One part must turn a piston's 5 mm forward stroke into 4.2 mm outward at three gripper jaws, and pull them back. Depths (mm) are from the guide's face, jaws shut.

Jaws at 0/120/240° each have a T-head 8 wide and 3 thick, its edges chamfered 0.5, on a 3 wide web with 0.5 radii at its roots, and 3.5 of room behind the head. Its ramp leans 40° to the centre line, from radius 11.5 at depth 12 to radius 6.5 at depth 6. The guide's pocket has a 24 hub and three arms 16.8 wide inside a 39 circle, floor at depth 17; a 20 bore follows to depth 26, with an air seal. The end plate's underside is at depth 2.

The piston's front is at depth 31: a 20 bore 4.5 deep with an O-ring, then M16 × 1 female to depth 44. A fixed 11.4 tube runs through everything and needs an air seal, 11.4 × 15 × 2.2. Forces are 693 N forward, 565 N back. Greased; 1,000 a year.

Flat ramps at 40° give 5 × tan 40° = 4.2 mm. I cut them as T-slots in a three-lobed head, so one slot both pushes a jaw and pulls it. C45 is turned and milled, then hardened, with the stem ground for sliding. The slots stay as milled, since no ordinary wheel reaches under lips 3.4 mm apart; a jaw's T-head must still slide through each after hardening.

- The head is 36 mm across and 9 thick, which leaves 0.5 mm at the end plate and at the pocket floor.
- Lobes 16 mm wide leave 3 mm beside each 10 mm slot. The slots' full-round sides leave no sharp notch under the lips.
- The lips stand 3.4 mm apart, 0.4 more than the web. A bevel behind the head opens the slots to the jaws at assembly.
- The stem is 19.92 mm for the guide's bore and the piston's seat. An 11.8 mm bore clears the tube by 0.2 a side, with the tube's seal in a groove.
- The neck at the thread is 14.5 mm outside: the pull back of 565 N on 56 mm² is 10 MPa, on top of the tightening load. The forward push goes through the stem's shoulder.

The part in CadQuery (millimetres):

```python
"""Cam. Origin: the middle of its front face, 7.5 behind the guide's face with the jaws shut; z points forward.

SOLE_Z, BODY_Z, CAP_Z, PISTON_Z and CAM_Z count from the guide's face instead.
"""

import math
import cadquery as cq

JAWS = (0, 120, 240)
RUN = 0.08  # play of a greased slide, before coating
EDGE, LEAD = 0.3, 0.5  # chamfers: a broken edge, a lead-in
SEAL_LEAD, SEAL_LEAD_ANGLE = 0.8, 30  # the cone over which a seal slides in
SEAL_FLARE = 2 * SEAL_LEAD * math.tan(math.radians(SEAL_LEAD_ANGLE))  # by how much that cone changes a diameter
M16_D, M16_PITCH = 16, 1
CAM_SEAL_DEPTH, CAM_SEAL_WIDTH = 1.8, 2.6
WEDGE = 40
WEDGE_TAN, WEDGE_COS = math.tan(math.radians(WEDGE)), math.cos(math.radians(WEDGE))
WEDGE_SIN = math.sin(math.radians(WEDGE))
GUIDE_L = 22
SOLE_Z = -12
RAMP_R = 11.5
HEAD_T = 3
WEB_W = 3
BODY_L = 34
BODY_Z = -GUIDE_L
SEAT_DEPTH, CLIP_DEPTH = 11, 6  # from the gripper body's rear face to the shoulder and to the back of the cap that closes the cylinder
CAP_T = SEAT_DEPTH - CLIP_DEPTH
CAP_Z = BODY_Z - BODY_L + CLIP_DEPTH
CAP_BOSS_H = 1
TUBE_D = 11.4
PISTON_T = 10.5
HUB_H = 2.5
STEM_SEAT = 4.5
PISTON_L = PISTON_T + HUB_H
PISTON_Z = CAP_Z + CAP_T + CAP_BOSS_H
CAM_D, CAM_HUB_D, CAM_HEAD, LOBE_W, LOBE_R = 36, 22, 9, 16, 4.5
CAM_LEAD, CAM_LEAD_ANGLE = 2.5, 30  # the head's rear bevel opens the slots' mouths to the jaws
CAM_REAR_D = CAM_D - 2 * CAM_LEAD / math.tan(math.radians(CAM_LEAD_ANGLE))
STEM_D, STEM_END, STEM_THREAD_L, CAM_BORE, CAM_SEAL_Z = 20, 28, 8, 11.8, -25  # its bore stands clear of the tube
RELIEF_W, THREAD_RELIEF_D = 2, 14.5
STEM_RELIEF_D, STEM_RELIEF_W, STEM_RELIEF_R = 18.8, 1.2, 0.5
HOOK_PLAY, HOOK_SIDE_PLAY, HOOK_SLOT_W, LIP_T = RUN, 0.4, 10, 3.1
LIP_GAP = WEB_W + HOOK_SIDE_PLAY
CAM_L = STEM_END + STEM_THREAD_L
CAM_Z = PISTON_Z + PISTON_L - STEM_SEAT + STEM_END


def turned(*points):
    """A solid of revolution through (diameter, z) points."""
    return cq.Workplane("XZ").polyline([(d / 2, z) for d, z in points]).close().revolve(360, (0, 0, 0), (0, 1, 0))


def groove(inner, outer, z, width):
    """The room of a ring groove, centred on z."""
    return turned((inner, z - width / 2), (outer, z - width / 2), (outer, z + width / 2), (inner, z + width / 2))


def bore_gland(depth, width, shaft, z):
    return groove(shaft - 1, shaft + 2 * depth, z, width)


def through_hole(d, depth, top=EDGE, bottom=EDGE):
    """A hole down from z = 0, with chamfered mouths."""
    return turned((0, 0), (d + 2 * top, 0), (d, -top), (d, bottom - depth), (d + 2 * bottom, -depth), (0, -depth))


def ramp_r(offset, z):
    """With the jaws shut: the radius, at height z, of a face that lies this far outside the jaws' ramp."""
    return RAMP_R + offset / WEDGE_COS - (z - SOLE_Z) * WEDGE_TAN


def ramp_plane(r, z):
    """A plane square to a jaw's ramp, for a piece whose origin lies at (r, z); its x points out of the ramp, into the T-head."""
    return cq.Plane(origin=(RAMP_R - r, 0, SOLE_Z - z), xDir=(WEDGE_COS, 0, WEDGE_SIN), normal=(-WEDGE_SIN, 0, WEDGE_COS))


def cam_lobes():
    """The cam's hub and lobes, with the lobes running on past the head's rim."""
    lobes = cq.Workplane("XY").circle(CAM_HUB_D / 2).extrude(-CAM_HEAD)
    lobe = cq.Workplane("XY").center((CAM_D / 2 + 1) / 2, 0).rect(CAM_D / 2 + 1, LOBE_W).extrude(-CAM_HEAD)
    for a in JAWS:
        lobes = lobes.union(lobe.rotate((0, 0, 0), (0, 0, 1), a))
    return lobes.edges("|Z").filter(lambda e: math.hypot(e.Center().x, e.Center().y) < CAM_D / 2).fillet(LOBE_R)


def hook_slot():
    """The room of a T-slot: full-round sides leave no notch under the lips, whose edges are chamfered for the jaw's web."""
    lip, gap = (HEAD_T + HOOK_PLAY) / 2, LIP_GAP / 2
    side = [(0, gap + LEAD), (lip, gap + LEAD), (lip + LEAD, gap), (HEAD_T + LIP_T, gap)]
    return (
        cq.Workplane(ramp_plane(0, CAM_Z))
        .center(HEAD_T / 2, 0)
        .slot2D(HOOK_SLOT_W, HEAD_T + HOOK_PLAY, 90)
        .extrude(CAM_HEAD, both=True)
        .polyline(side + [(x, -y) for x, y in reversed(side)])
        .close()
        .extrude(CAM_HEAD, both=True)
    )


CAM_TOP_D = 2 * ramp_r(HEAD_T + LIP_T, CAM_Z)
CAM_CONE = (CAM_D - CAM_TOP_D) / 2 / WEDGE_TAN

stem, land = STEM_D - RUN, -CAM_HEAD - STEM_RELIEF_W
cam = turned((0, 0), (CAM_TOP_D, 0), (CAM_D, -CAM_CONE), (CAM_D, CAM_LEAD - CAM_HEAD), (CAM_REAR_D, -CAM_HEAD), (0, -CAM_HEAD))
cam = cam.intersect(cam_lobes())
# A slanted T-slot in each lobe: its floor opens the jaw, its lips close it
slot = hook_slot()
for a in JAWS:
    cam = cam.cut(slot.rotate((0, 0, 0), (0, 0, 1), a))
# Stem: ground land, then the thread for the piston, each with its relief
cam = cam.union(
    turned((0, -CAM_HEAD), (STEM_RELIEF_D, -CAM_HEAD), (STEM_RELIEF_D, land), (stem, land), (stem, SEAL_LEAD - STEM_END), (stem - SEAL_FLARE, -STEM_END),
           (THREAD_RELIEF_D, -STEM_END), (THREAD_RELIEF_D, -STEM_END - RELIEF_W), (M16_D, -STEM_END - RELIEF_W), (M16_D, -CAM_L), (0, -CAM_L))
)
cam = cam.edges("%CIRCLE").filter(lambda e: abs(2 * e.radius() - STEM_RELIEF_D) < 1e-4).fillet(STEM_RELIEF_R)
cam = cam.faces("<Z").edges().chamfer(0.7 * M16_PITCH)
cam = cam.cut(through_hole(CAM_BORE, CAM_L, bottom=LEAD))
cam = cam.cut(bore_gland(CAM_SEAL_DEPTH, CAM_SEAL_WIDTH, TUBE_D, CAM_SEAL_Z))

result = cam
```
